This part joins a camera head, a video transmitter and two antennas to a model glider's canopy. Measure from the pan axis at the canopy, x forward. M2 countersunk screws enter the canopy at x = 0, y = ±17.5 and x = −65.5, y = ±21.5. A micro servo, 22.5 × 11.8 mm and centred at x = −5.6, rests its ears 17 mm up, with 2.1 mm holes at x = 8.4 and −19.6. Its flat lead of 1.1 mm wires leaves the front end 4.2 mm up; this and a second lead run rearward against the canopy. A 4 mm clamp with 2.7 mm holes lands 17.5 mm up at x = −45.8, y = ±22.8, over a transmitter 30 wide and at 80 °C. Two 3 mm antenna tubes stand at the rear, at least 75° apart. The head takes 10 N sideways, 65 mm up. Stay within 100 × 70 mm; 2,000 a year.

Heat and knocks point to polycarbonate, and 2,000 a year to injection moulding. The plate is 3.5 mm thick, with shallow reliefs and two 1.4 mm deep lead ways underneath. Four windows can let air to the transmitter, and the front two pass the leads.

The servo stands in a pocket open below, with a pillar under each ear. Each pillar takes a 2 mm screw in a 1.7 mm pilot. The knock makes 10 × 48 = 480 N·mm at the ears, about 110 N per screw across the narrow pillar tops, or 6 MPa on the full thread behind the screw's point. The front pillar stays out of the pocket below 10.4 mm, so the lead can turn up there.

The clamp posts are 6.2 mm across and cored from below. The antenna holders lean out at 48°, which sets the tubes 84° apart. They can't be drawn upward, so a rear slide forms them and a short front slide their channels.

CAD program (CadQuery, mm):

```python
"""Base. Plate with servo pocket, transmitter tray, clamp posts and antenna holders."""

from math import cos, radians, sin, sqrt, tan
import cadquery as cq

DRAFT = 0.75
SLOPE = tan(radians(DRAFT))
LEAD_IN = 0.3
SIDES = (1, -1)
SEAT_W = 12.7
SHAFT_OFFSET = 5.6  # from the middle of the case
EAR_T = 2.2
EAR_PITCH = 28
EAR_XS = [side * EAR_PITCH / 2 - SHAFT_OFFSET for side in SIDES]
EAR_SCREW_L = 7
CLAMP_SCREW_L = 10
EAR_PILOT = 1.7
CLAMP_PILOT = 2.1
TIP_ROOM = 0.8
PLATE_T, PLATE_EDGE_R = 3.5, 0.4
NECK_Y, NECK_X, TRAY_Y, TRAY_X = 12.5, (-23, -10.5), 21, -30
NOTCH_X, NOTCH_Y, CORNER_R = -68, 6.2, 2
WING_TIP, WING_HEEL, WING_R = (12, 12), (-8, 19.2), 1.5
FIXINGS = [(0, 17.5), (-65.5, 21.5)]
FIXING_D, FIXING_SINK_D, FIXING_EAR_R, FIXING_BLEND = 2.5, 4.4, 3, 1.2
WINDOW_Y, FRONT_WINDOW_X, REAR_WINDOW_X, WINDOW_CUT, WINDOW_R = (2.5, 13.5), (-43.5, -31), (-60.5, -48), 5, 1.6
RIB_L, RIB_Y, RIB_W, RIB_H = 20, 18.4, 1.8, 1.2
POCKET_X, POCKET_Y, POCKET_H, POCKET_WALL, POCKET_R = (-19.2, 9.2), 8.2, 13.5, 1, 0.6  # with room in front for the lead's bend
POCKET_BLEND, PILLAR_BLENDS = 0.4, (0.3, 0.8)  # into the plate, and into the rear and the front pillar
POCKET_WAIST = 10.4  # height at which the pocket is narrowest, and under which the pillars stay out of it
GUIDE_XS, GUIDE_W, GUIDE_H = (-13, -2), 1.2, 2  # ribs that lead the servo in
PILLAR_W, PILLAR_H, PILLAR_IN = 4.9, 17, 2
PILLAR_CORE_X, PILLAR_CORE_D = EAR_XS[1] - 0.4, 1.8
POST_X, POST_Y, POST_W, POST_H, POST_BLEND = -45.8, 22.8, 6.2, 17.5, 2.5
POST_CORE_D, POST_CORE_H = 2.8, 8.5
HOLDER_X = (-76.6, -71.6)
HOLDER_TIP_OUT, HOLDER_TIP_IN = (30.3, 30.2), (24.8, 33)
HOLDER_ANGLE, HOLDER_TAPER = 48, 4  # above the horizontal; each flank opens toward the foot
HOLDER_WAIST_Z, HOLDER_WAIST_R, HOLDER_KNEE_R, HOLDER_TOE_R, HOLDER_EDGE_R = 10, 5, 8, 1.5, 1.2
HOLDER_BLEND, HOLDER_BLEND_L = 1.5, 12.8
CHANNEL_WALL, CHANNEL_L, CHANNEL_R, CHANNEL_END_R = 1.3, 25.5, 1.3, 3
FOOT_CORE_X, FOOT_CORES = (-75, -73.2), [((7.8, 14), 9.8), ((12, 18.6), 3.2)]  # span in y and height
RELIEF_DEPTH, RELIEF_R = 1.4, 0.5
WING_RELIEF = [(8.4, 10), (8.4, 11.6), (4, 13.6), (-3.6, 13.6), (-6.6, 16.8), (-9.4, 10)]
NECK_RELIEF, TRAY_RELIEF = [(-23.4, 10.4), (-29.2, 17.4)], ((-60.5, -32), (15.5, 18.2))
LEAD_WAY_Y, LEAD_WAY_W = 9.8, 4.2  # a way for each lead under the plate
CLAMP_T = 4


def outline(corners, plane=cq.Plane.XY()):
    """A closed wire through corners (x, y) or (x, y, radius)."""
    points = [plane.toWorldCoords(corner[:2]) for corner in corners]
    face = cq.Face.makeFromWires(cq.Wire.makePolygon(points, close=True))
    for point, corner in zip(points, corners):
        if len(corner) > 2:
            nearest = min(face.Vertices(), key=lambda vertex: (vertex.Center() - point).Length)
            face = face.fillet2D(corner[2], [nearest])
    return face.outerWire()


def on_side(side, corners):
    return [(x, side * y, *radius) for x, y, *radius in corners]


def both_sides(part):
    """A part on the left, together with its mirror image on the right."""
    return part.union(part.mirror("XZ", (0, 0, 0)))


def box_corners(xs, ys, radius):
    return [(xs[0], ys[0], radius), (xs[1], ys[0], radius), (xs[1], ys[1], radius), (xs[0], ys[1], radius)]


def drafted(wire, height, angle=DRAFT, plane="XY"):
    """A prism on an outline that narrows away from it; a negative angle widens it."""
    return cq.Workplane(plane, obj=wire).toPending().extrude(height, taper=angle)


def merged(wires):
    """One face over outlines that overlap."""
    body = drafted(wires[0], 1, 0)
    for wire in wires[1:]:
        body = body.union(drafted(wire, 1, 0))
    return cq.Face.makeFromWires(body.faces("<Z").wires().val())


def pilot_hole(d, depth):
    """The room of a cored hole for a self-tapping screw, with its lead-in; it goes down from z = 0."""
    taper = depth * SLOPE / 2
    return (
        cq.Workplane("XZ")
        .polyline([(0, 0), (d / 2 + LEAD_IN, 0), (d / 2 + taper, taper - LEAD_IN), (d / 2 - taper, -depth), (0, -depth)])
        .close()
        .revolve(360, (0, 0, 0), (0, 1, 0))
    )


def plate_outline(side):
    """Front wing, neck and tray of one half, with two fixing ears and the foot of a post."""
    rear = HOLDER_X[1] - 0.3
    wing = [(POCKET_X[1], POCKET_Y + 0.2, WING_R / 2), (*WING_TIP, WING_R), FIXINGS[0], (*WING_HEEL, CORNER_R), (NECK_X[1], NECK_Y, WING_R)]
    tray = [(NECK_X[0], NECK_Y, CORNER_R), (TRAY_X, TRAY_Y, CORNER_R), (rear, TRAY_Y), (rear, NOTCH_Y), (NOTCH_X, NOTCH_Y, CORNER_R)]
    middle = [(NOTCH_X, -1), (POCKET_X[1], -1)]  # the halves overlap here
    lobes = [(at, FIXING_EAR_R, FIXING_BLEND) for at in FIXINGS] + [((POST_X, POST_Y), POST_W / 2, POST_BLEND)]
    wires = [outline(on_side(side, wing + tray + middle))]
    for (x, y), radius, _ in lobes:
        wires.append(cq.Workplane(cq.Plane((x, side * y, 0), (0, -side, 0), (0, 0, 1))).circle(radius).val())
    face = merged(wires)
    for (x, y), radius, blend in lobes:
        centre = cq.Vector(x, side * y, 0)
        roots = [v for v in face.Vertices() if abs((v.Center() - centre).Length - radius) < 0.01]
        face = face.fillet2D(blend, roots)
    return face.outerWire()


def window_outlines():
    """The two windows on the left."""
    (rear, front), (inner, outer) = FRONT_WINDOW_X, WINDOW_Y
    cut = [(x, y, WINDOW_R) for x, y in [(rear, inner), (front, inner), (front, outer - WINDOW_CUT), (front - WINDOW_CUT, outer), (rear, outer)]]
    return [outline(corners) for corners in (cut, box_corners(REAR_WINDOW_X, WINDOW_Y, WINDOW_R))]


def relief_outlines():
    """Shallow pockets under the wings, the neck and the tray, and a way for each lead."""
    wing, neck = ([(x, y, RELIEF_R) for x, y in corners] for corners in (WING_RELIEF, NECK_RELIEF))
    tray = box_corners(*TRAY_RELIEF, RELIEF_R)
    way = box_corners((HOLDER_X[0] - 1, FRONT_WINDOW_X[0] + 3), (LEAD_WAY_Y - LEAD_WAY_W / 2, LEAD_WAY_Y + LEAD_WAY_W / 2), RELIEF_R)
    return [outline(neck + on_side(-1, neck)[::-1])] + [outline(on_side(side, corners)) for side in SIDES for corners in (wing, tray, way)]


def stud_outline(centre, width, behind, angle):
    """A post that is round toward angle, and square for a length behind its centre."""
    half = width / 2
    return (
        cq.Workplane(origin=(*centre, 0))
        .transformed(rotate=(0, 0, angle))
        .moveTo(0, -half)
        .threePointArc((half, 0), (0, half))
        .lineTo(POCKET_R - behind, half)
        .tangentArcPoint((-POCKET_R, -POCKET_R))
        .lineTo(-behind, POCKET_R - half)
        .tangentArcPoint((POCKET_R, -POCKET_R))
        .close()
        .val()
    )


def pillar_outlines():
    return [stud_outline((x, 0), PILLAR_W, PILLAR_IN, angle) for x, angle in zip(EAR_XS, (0, 180))]


def pocket_outline():
    """The outside of the servo pocket, blended into the pillar at each end."""
    face = merged([outline(box_corners(POCKET_X, (-POCKET_Y, POCKET_Y), POCKET_R)), *pillar_outlines()])
    for x, blend in zip(POCKET_X, PILLAR_BLENDS):
        face = face.fillet2D(blend, [v for v in face.Vertices() if abs(v.X - x) < 0.01 and abs(v.Y) < PILLAR_W])
    return face.outerWire()


def pocket_foot(pocket):
    """The blend between pocket and plate, which ends before the pocket's front corners."""
    floor = outline(box_corners((NECK_X[0], WING_TIP[0]), (1 - NECK_Y, NECK_Y - 1), CORNER_R))
    foot = drafted(floor, PLATE_T, 0).union(pocket)
    top = foot.faces("|Z").faces(">Z[1]").val()
    foot = foot.newObject(top.innerWires()[0].Edges()).fillet(POCKET_BLEND)
    front = cq.Workplane("YZ", origin=(POCKET_X[1] - 2 * POCKET_R, 0, 0)).rect(50, 50).extrude(10)
    return foot.cut(front)


def antenna_channel():
    """The room in the left holder, one wall inside both flanks; it opens forward and runs out past the tip."""
    corners = []
    for tip, side in zip((HOLDER_TIP_OUT, HOLDER_TIP_IN), SIDES):
        angle = radians(HOLDER_ANGLE + side * HOLDER_TAPER)
        along = cq.Vector(cos(angle), sin(angle), 0)
        inward = cq.Vector(-side * sin(angle), side * cos(angle), 0)
        start = cq.Vector(*tip, 0) + inward * CHANNEL_WALL
        mouth, end = start + along * 3, start - along * (CHANNEL_L + side)
        corners += [(mouth.x, mouth.y), (end.x, end.y, CHANNEL_END_R)][::side]
    rear, front = HOLDER_X
    section = outline(corners, cq.Plane.named("YZ", (front, 0, 0)))
    channel = drafted(section, rear + CHANNEL_WALL - front, plane="YZ")
    return channel.faces("<X").edges("not >Z").fillet(CHANNEL_R)


def antenna_holder():
    """The left holder: a waisted foot and an arm that leans outward."""
    (rear, front), (out_y, out_z), (in_y, in_z) = HOLDER_X, HOLDER_TIP_OUT, HOLDER_TIP_IN
    waist_y = out_y - (out_z - HOLDER_WAIST_Z) / tan(radians(HOLDER_ANGLE + HOLDER_TAPER))
    knee_z = in_z - (in_y - NOTCH_Y) * tan(radians(HOLDER_ANGLE - HOLDER_TAPER))
    lean = PLATE_T * SLOPE
    corners = [(NOTCH_Y - lean, -PLATE_T), (TRAY_Y + lean, -PLATE_T), (TRAY_Y - lean, PLATE_T, HOLDER_TOE_R),
               (waist_y, HOLDER_WAIST_Z, HOLDER_WAIST_R), HOLDER_TIP_OUT, HOLDER_TIP_IN, (NOTCH_Y + knee_z * SLOPE, knee_z, HOLDER_KNEE_R)]
    profile = outline(corners, cq.Plane.named("YZ", (front, 0, 0)))
    holder = drafted(profile, rear - front, plane="YZ")
    holder = holder.faces("<X").edges("not(<Z or >Z)").fillet(HOLDER_EDGE_R)
    # it stands on z = 0, and its front leans back by the draft
    room = (
        cq.Workplane("XZ")
        .polyline([(rear - 1, 0), (front, 0), (front - 40 * SLOPE, 40), (rear - 1, 40)])
        .close()
        .extrude(-40)
    )
    return holder.intersect(room).cut(antenna_channel())


# plate with four windows
base = drafted(plate_outline(1), PLATE_T).union(drafted(plate_outline(-1), PLATE_T))
base = base.faces(">Z").edges().filter(lambda edge: edge.Center().x > HOLDER_X[1]).fillet(PLATE_EDGE_R)
for window in window_outlines():
    base = base.cut(both_sides(drafted(window, PLATE_T)))

# servo pocket, open below, with a pillar for each ear; the lead turns up beneath the front one
wall = POCKET_WALL + (2 * POCKET_H - POCKET_WAIST) * SLOPE
waist = outline(
    box_corners((POCKET_X[0] + wall, POCKET_X[1] - wall), (wall - POCKET_Y, POCKET_Y - wall), 0.5),
    cq.Plane.named("XY", (0, 0, POCKET_WAIST)),
)
pocket = drafted(pocket_outline(), POCKET_H)
base = base.union(pocket).union(pocket_foot(pocket))
base = base.cut(drafted(waist, POCKET_H - POCKET_WAIST, -DRAFT))
for pillar in pillar_outlines():
    base = base.union(drafted(pillar, PILLAR_H))
base = base.cut(drafted(waist, -POCKET_WAIST, -DRAFT))
base = base.edges(">Z and |Y").chamfer(LEAD_IN)
for x in EAR_XS:
    base = base.cut(pilot_hole(EAR_PILOT, EAR_SCREW_L - EAR_T + TIP_ROOM).translate((x, 0, PILLAR_H)))

# four ramped ribs lead the servo in
face, back, top = SEAT_W / 2, POCKET_Y - POCKET_WALL, POCKET_WAIST + GUIDE_H
guide = [(face, POCKET_WAIST), (back, POCKET_WAIST), (back, top), (face, top - back + face)]
for x in GUIDE_XS:
    base = base.union(both_sides(cq.Workplane("YZ", origin=(x, 0, 0)).polyline(guide).close().extrude(GUIDE_W)))

# posts for the clamp; they and the rear pillar are cored from below
posts = [(POST_X, side * POST_Y) for side in SIDES]
for post, side in zip(posts, SIDES):
    base = base.union(drafted(stud_outline(post, POST_W, POST_W / 2, side * 90), POST_H))
for post in posts:
    base = base.cut(pilot_hole(CLAMP_PILOT, CLAMP_SCREW_L - CLAMP_T + TIP_ROOM).translate((*post, POST_H)))
base = base.cut(cq.Workplane().pushPoints(posts).circle(POST_CORE_D / 2).extrude(POST_CORE_H, taper=DRAFT))
base = base.cut(cq.Workplane(origin=(PILLAR_CORE_X, 0, 0)).circle(PILLAR_CORE_D / 2).extrude(POST_CORE_H, taper=DRAFT))

# ribs that flank the transmitter, each tied to its post
rib = (
    cq.Workplane(origin=(POST_X, RIB_Y, PLATE_T))
    .rect(RIB_L, RIB_W)
    .extrude(RIB_H)
    .edges("|Z")
    .fillet(0.7)
    .faces(">Z")
    .edges()
    .fillet(0.5)
)
tie = cq.Workplane(origin=(POST_X, RIB_Y + RIB_W / 2, PLATE_T)).box(POST_W - 2 * POCKET_R, RIB_W, RIB_H, centered=(True, True, False))
base = base.union(both_sides(rib)).union(both_sides(tie))

# antenna holders, blended into the plate
base = base.union(both_sides(antenna_holder()))
toe = (
    cq.Workplane("XZ", origin=(HOLDER_X[1] - (PLATE_T + HOLDER_BLEND) * SLOPE, -(NOTCH_Y + PLATE_EDGE_R + 0.1), PLATE_T))
    .moveTo(-LEAD_IN, -LEAD_IN)
    .lineTo(HOLDER_BLEND, -LEAD_IN)
    .lineTo(HOLDER_BLEND, 0)
    .threePointArc((HOLDER_BLEND * (1 - sqrt(0.5)), HOLDER_BLEND * (1 - sqrt(0.5))), (0, HOLDER_BLEND))
    .lineTo(-LEAD_IN, HOLDER_BLEND)
    .close()
    .extrude(HOLDER_BLEND_L)
)
base = base.union(both_sides(toe))

# coring of the underside
for ys, height in FOOT_CORES:
    base = base.cut(both_sides(drafted(outline(box_corners(FOOT_CORE_X, ys, RELIEF_R)), height)))
for relief in relief_outlines():
    base = base.cut(drafted(relief, RELIEF_DEPTH, 0))

# countersunk holes for the screws into the aircraft
base = (
    base.copyWorkplane(cq.Workplane(origin=(0, 0, PLATE_T)))
    .pushPoints([(x, side * y) for x, y in FIXINGS for side in SIDES])
    .cskHole(FIXING_D, FIXING_SINK_D, 90)
)

result = base
```
